An air cylinder lowers a carriage to its working height, and this part lets a fitter raise that height by anything up to 2 mm. It sits on the cylinder's upper rod end, which has an M16 x 1.5 thread. With the carriage at the bottom, the thread runs from the cylinder's top face to 12.5 mm above it. The part must land on the cylinder's end cover, a flat ring of 19 mm inside and 28 mm outside diameter, flush with that face, with about 610 N. It moves through a 40 mm opening in a 15 mm support plate and is set with hand tools while the carriage is 25 mm up. The setting must survive constant cycling. We need 60 a year.

The job is a stop that can be turned and then locked. Hexagon bar in C45 brings its own spanner flats, so the piece is only sawn, drilled, bored and threaded. Bar of 28.6 mm across flats covers the whole 28 mm landing ring, which leaves 610 N / 332 mm² = 1.8 MPa. Its corners measure 33 mm and pass the 40 mm opening with 3.5 mm to spare.

The rod's thread ends level with the cylinder's face, so a plain nut could never go below that face. A relief 17 mm wide and 2 mm deep in the underside lets it run past the thread's end, and that gives the 2 mm of setting. Of the 10 mm height, 8 mm stay threaded.

An M4 cross hole, 6 mm up, takes a set screw to lock it. It is drilled before the main thread is cut, so the thread tool clears the burr. Blackening is enough indoors.

The part in CadQuery (millimetres):

```python
"""Stroke nut. Screwed down the upper rod, it raises the lowest position by up to 2. It is set with the lift up, clear of the host's support."""

import math

import cadquery as cq

ROD_D = 16
NUT_FLATS = 28.575
NUT_T = 10
NUT_RELIEF_D = 17
NUT_RELIEF = 2
NUT_LOCK_Z = 6


nut = (
    cq.Workplane("XY")
    .polygon(6, NUT_FLATS / math.cos(math.pi / 6))
    .extrude(NUT_T)
    .faces("<Z")
    .workplane()
    .cboreHole(ROD_D, NUT_RELIEF_D, NUT_RELIEF)
)
lock_hole = cq.Workplane("XZ").center(0, NUT_LOCK_Z).circle(4 / 2).extrude(-NUT_FLATS)

result = nut.cut(lock_hole)
```
